The lower skin of a cleaning robot: it hides the running gear and sheds splashes. 4,000 a year.

Datum: floor under the drive axle's middle; x to the left, y to the rear.
- It rests on a steel plate, top at 172, with M4 threads at (±70, −250), (±232, −110), (±238, 30).
- Frame and tanks rise through it: ±226 wide, back to y 150.
- Wheels: 140 across, outer faces at ±231. The squeegee swings out behind them.
- A bumper, up to 88 high, moves 5 mm in front, and in a hard knock 3.5 mm more into its rubber stops; it takes the knocks. It reaches back to y −300 on the left and −230 on the right; its inner lip, 85 to 88 high, ends at −315 and −245.
- On the left, rollers (y −265 to −133, up to 64 high) and a litter bin (y −141 to −78, up to 117) are drawn out. A hatch, held by the plate, fills the opening for them.
- Nose camera: screws at (±58, −380), seat at 122. Its 84 × 22 window centres on (0, −385, 145), facing 48 degrees above level.
- The rear cover screws on at x ±100, height 162. The plate has notches there, 12 wide. Exhaust air leaves between the two screws.
- A liner stands on the skin's top, ahead of y −72, and shares the four front screws. The stub of its sprue needs room at (−20, −272).

A closed skin with this many openings is one injection moulding in tough PC-ABS. The wall is 3 to 4.3 mm, and 2.5 mm under the camera's window, with 1.5 mm rounds inside, and the tool opens upward.

The sides lean by 1 degree up to a shoulder at 133 mm, then slope to a flat top at 175 mm, whose underside lies on the plate. The top is cut out for frame and tanks. The nose is cut back to 89 mm above the floor, which leaves the bumper 1.2 mm. At the sides the cut-back runs to y −304 on the left and −234 on the right. A hard knock drives the bumper's lip back by 8.5 mm, which leaves 1.5 mm to the rounded upper corner of the skin's edge; with edges 4 mm further forward, the lip would strike after 6 mm. Behind, long arches free wheels and squeegee, and a gap about 185 mm wide parts the rear edge for the exhaust air.

The left opening, 243 mm long and up to 127 mm high, passes rollers and bin. It faces sideways, so a slide forms it.

Large mouldings vary in shrinkage. The six screw holes are therefore 5.3 mm for M4, which gives 0.65 mm each way.

Two bosses carry the camera, behind a sloping seat for its window. Two lugs at the rear take the rear cover's screws. Their pilot holes lie level, across the tool's way, so they are drilled after moulding.

The part in build123d (millimetres):

```python
"""Base cover."""

import math
from build123d import *

SIDES = (1, -1)
WALL, COVE = 3, 1.5  # moulded covers, and the radius of their inside corners
PILOT = 2.7
BOSS = 7
BODY_REAR = 168
SHELL_WALL = 3.5
BASE_Z0, SHOULDER_Z, PLATEAU_Z = 45, 133, 175
BASE_PLAN = [(-14, -429, 1100), (246, -386, 104), (259, 166, 122), (-251, 166, 122), (-274, -393, 66)]
PLATEAU_PLAN = [(0, -370, 880), (244, -327, 90), (255, 163, 119), (-253, 163, 119), (-246, -327, 84)]
ARCH = [(-45, BASE_Z0 - 8), (-44, BASE_Z0 - 1), (-33, BASE_Z0 + 0.5, 8), (-27, 110, 38), (90, 127, 200), (220, 143), (220, BASE_Z0 - 8)]
HATCH_Y0, HATCH_Y1, HATCH_TOP = -289, -46, 127
BUMPER_TOP = 88
BUMPER_ENDS = {1: -300, -1: -230}
NOSE_WINDOW_AT, NOSE_WINDOW_LEAN, NOSE_WINDOW = (0, -385, 145), 48, (84, 22)
PROW = [(-45, -280, 30), (45, -280, 30), (241, -142, 25), (243, -20), (-243, -20), (-241, -142, 25)]
LINER_SCREWS = [(s * x, y) for s in SIDES for x, y in ((70, -250), (232, -110))]
BASE_SCREWS, BASE_HOLE = [(s * 238, 30) for s in SIDES], 5.3  # the holes take up the scatter of the mouldings' shrinkage
NOSE_CAMERA_SCREWS = [(s * 58, -380) for s in SIDES]
NOSE_CAMERA_SEAT = 122
LINER_FOOT = 16
LINER_SPRUE = (-20, PROW[0][1] + 8)
REAR_SCREW_X, REAR_SCREW_Z = 100, (162, 388)
MAIN_Z = 172  # top of the main plate
CLEAN_TANK = (226, 150, 105, MAIN_Z, 370)
TRAY_REAR = 154


def tan(angle):
    return math.tan(math.radians(angle))


def facing(origin, normal, along=None):
    """A work plane; its x is level, unless given."""
    normal = Vector(normal).normalized()
    level = Vector(0, 0, 1).cross(normal)
    return Plane(origin, along or (level if level.length > 1e-6 else (1, 0, 0)), normal)


def moved(plane, x=0, y=0, z=0):
    return Plane(plane.from_local_coords((x, y, z)), plane.x_dir, plane.z_dir)


def flat(x=0, y=0, z=0):
    return moved(Plane.XY, x, y, z)


def side(x=0, y=0, z=0):
    """The plane whose coordinates are y and z, and whose normal is +x."""
    return moved(Plane.YZ, y, z, x)


def rect(w, h, r=0, x=0, y=0):
    return span(x - w / 2, x + w / 2, y - h / 2, y + h / 2, r)


def span(x0, x1, y0, y1, r=0):
    return [(x0, y0, r), (x1, y0, r), (x1, y1, r), (x0, y1, r)]


def both(half):
    """A symmetric outline from the corners of its +x half."""
    return [*half, *((-c[0], *c[1:]) for c in reversed(half) if c[0])]


def outline(corners, grow=0, plane=Plane.XY):
    """A closed wire through corners (x, y) or (x, y, radius), moved outward by grow."""
    points = [Vector(c[0], c[1]) for c in corners]
    following = points[1:] + points[:1]
    hand = math.copysign(1, sum(a.cross(b).Z for a, b in zip(points, following)))
    ways = [(b - a).normalized() for a, b in zip(points, following)]
    bends = []
    for k, corner in enumerate(corners):
        a, b = ways[k - 1], ways[k]
        turn = math.atan2(a.cross(b).Z, a.dot(b))
        tip = points[k] + Vector(a.Y + b.Y, -a.X - b.X) * (hand * grow / (1 + a.dot(b)))
        r = max(corner[2] + grow * math.copysign(1, turn * hand), 0.2) if len(corner) > 2 and corner[2] else 0
        leg = r * math.tan(abs(turn) / 2)
        bends.append((tip - a * leg, tip + (b - a).normalized() * (r / math.cos(turn / 2) - r) if r else None, tip + b * leg))
    edges = []
    for (start, middle, end), (onward, _, _), way in zip(bends, bends[1:] + bends[:1], ways):
        assert (onward - end).dot(way) > -1e-5, f"the radii at {tuple(end)} overlap"
        if middle is not None:
            edges.append(Edge.make_three_point_arc(*map(plane.from_local_coords, (start, middle, end))))
        if (onward - end).length > 1e-5:
            edges.append(Edge.make_line(*map(plane.from_local_coords, (end, onward))))
    return Wire(edges)


def stack(corners, levels, plane=Plane.XY):
    """A ruled loft of one outline through levels (height, grow)."""
    return Solid.make_loft([outline(corners, grow, plane.offset(z)) for z, grow in levels], ruled=True)


def slab(corners, z0, z1, plane=Plane.XY, draft=0, grow=0):
    """An extrusion from z0 to z1 that narrows by its draft."""
    if draft:
        return stack(corners, [(z0, grow), (z1, grow - abs(z1 - z0) * tan(draft))], plane)
    return Solid.extrude(Face(outline(corners, grow, plane.offset(z0))), plane.z_dir * (z1 - z0))


def spun(profile, plane=Plane.XY):
    """A profile of corners (radius, height), revolved about the plane's normal."""
    return Solid.revolve(Face(outline(profile, 0, Plane(plane.origin, plane.x_dir, -plane.y_dir))), 360, Axis(plane.origin, plane.z_dir))


def rod(d, z0, z1, plane=Plane.XY, draft=0):
    """A round boss or hole, d across at z0, that narrows toward z1 by its draft."""
    return spun([(0, z0), (d / 2, z0), (d / 2 - abs(z1 - z0) * tan(draft), z1), (0, z1)], plane)


def holes(d, places, plane=Plane.XY, z0=-10, z1=10):
    return [rod(d, z0, z1, moved(plane, *place)) for place in places]


def crowned(solid, radius, up=(0, 0, 1)):
    """The solid with its top edge rounded."""
    return solid.fillet(radius, solid.faces().sort_by(Axis((0, 0, 0), up))[-1].edges())


def cut(*tools):
    add(list(tools), mode=Mode.SUBTRACT)


def join(*features):
    add(list(features))


def blend(radius=COVE):
    """Rounds the corners that the last feature has made."""
    fillet(edges(Select.NEW), radius)


NOSE_PANE = facing(NOSE_WINDOW_AT, (0, -1, tan(NOSE_WINDOW_LEAN)))


def base_rear(z):
    """How far back the base's band stands at z."""
    return BASE_PLAN[2][1] + (PLATEAU_PLAN[2][1] - BASE_PLAN[2][1]) * (z - SHOULDER_Z) / (PLATEAU_Z - SHOULDER_Z)


REAR_SEATS = [facing((s * REAR_SCREW_X, y, z), (0, 1, 0)) for y, z in zip((base_rear(REAR_SCREW_Z[0] - 6.5), TRAY_REAR - 0.3), REAR_SCREW_Z) for s in SIDES]


def base_body(grow=0):
    """Upright walls, a rounded shoulder, and a slope that runs out into the plateau."""
    between = lambda t: [tuple(a + (b - a) * t for a, b in zip(low, high)) for low, high in zip(BASE_PLAN, PLATEAU_PLAN)]
    rise, knee = PLATEAU_Z - SHOULDER_Z, SHOULDER_Z + grow * 0.7
    if grow:
        levels = [(0, grow + (SHOULDER_Z - BASE_Z0 - grow) * tan(1), BASE_Z0 + grow), (0, grow, knee - COVE), (0.02, grow, knee + 0.02 * rise), (1, grow * 0.9, PLATEAU_Z - WALL)]
    else:
        levels = [(0, (SHOULDER_Z - BASE_Z0) * tan(1), BASE_Z0), (0, 4 * tan(1), SHOULDER_Z - 4), (0.015, 0, SHOULDER_Z - 0.6), (0.06, 0, SHOULDER_Z + 0.06 * rise), (0.93, 0, SHOULDER_Z + 0.93 * rise), (1.06, 0, PLATEAU_Z)]
    return Solid.make_loft([outline(between(t), out, flat(z=z)) for t, out, z in levels], ruled=True)


def base_cover_blank():
    pane = rect(*NOSE_WINDOW, NOSE_WINDOW[1] / 2)
    funnel = lambda z, low, high: Solid.make_loft([outline(pane, low, NOSE_PANE.offset(z)), outline(pane, high, moved(NOSE_PANE, 0, 3.5, 14))], ruled=True)
    with BuildPart() as hollow:
        join(crowned(base_body(-SHELL_WALL), COVE))
        cut(funnel(-2.5, 3, 15.5))
        blend()
    with BuildPart() as cover:
        join(base_body())
        cut(hollow.part)
        cut(crowned(funnel(0, 1.2, 11.5), COVE, -NOSE_PANE.z_dir), slab(rect(70, 10, 5), 130, 160, flat(0, NOSE_PANE.origin.Y + 1), -1), slab(ARCH, -300, 300, side()))
        for s in SIDES:
            end = BUMPER_ENDS[s] - 4  # clears the bumper's lip, which a hard knock drives back by 8.5
            cut(slab([(-450, BASE_Z0 - 5), (-450, BUMPER_TOP + 1.2), (end, BUMPER_TOP + 1.2, 4), (end + 3, BASE_Z0 - 5)], 0, s * 300, side()))
        # opening for the frame and tanks, room for the liner's sprue, screw holes, gap for the exhaust air, camera bosses and rear lugs
        cut(slab(both([*PROW[1:3], (CLEAN_TANK[0] + 2 + LINER_FOOT, CLEAN_TANK[1] + 2 + LINER_FOOT, CLEAN_TANK[2] + 2 + LINER_FOOT)]), MAIN_Z - 1, PLATEAU_Z + 1, draft=2, grow=0.14 - LINER_FOOT))
        cut(rod(8, MAIN_Z - 1, PLATEAU_Z + 1, flat(*LINER_SPRUE), 2))
        cut(*holes(BASE_HOLE, LINER_SCREWS + BASE_SCREWS, flat(z=PLATEAU_Z), -4, 1), slab(rect(2 * REAR_SCREW_X - 14, 80, 0, 0, BODY_REAR), PLATEAU_Z + 1, SHOULDER_Z - 5, draft=-3.5, grow=-1.5))
        join(*(rod(BOSS, NOSE_CAMERA_SEAT, PLATEAU_Z, flat(*at), -0.6) & base_body(-1.5) for at in NOSE_CAMERA_SCREWS))
        cut(*(rod(PILOT, NOSE_CAMERA_SEAT, NOSE_CAMERA_SEAT + 29, flat(*at), 0.5) for at in NOSE_CAMERA_SCREWS))
        for plane in REAR_SEATS[:2]:
            x, y, z = plane.origin
            join(slab(span(x - 3, x + 3, y - 11, y - 2.4), z - 5, MAIN_Z + 1, draft=-1))
    return cover.part


def hatch_opening():
    return slab([(HATCH_Y0 - 1, BASE_Z0 - 5), (HATCH_Y0, HATCH_TOP, 8), (HATCH_Y1, HATCH_TOP, 8), (HATCH_Y1 + 1, BASE_Z0 - 5)], 230, 330, side())


def rear_pilots(seats):
    return [rod(PILOT, 1, -12, plane) for plane in seats]


with BuildPart() as cover:
    join(base_cover_blank())
    cut(hatch_opening(), *rear_pilots(REAR_SEATS[:2]))

result = cover.part
```
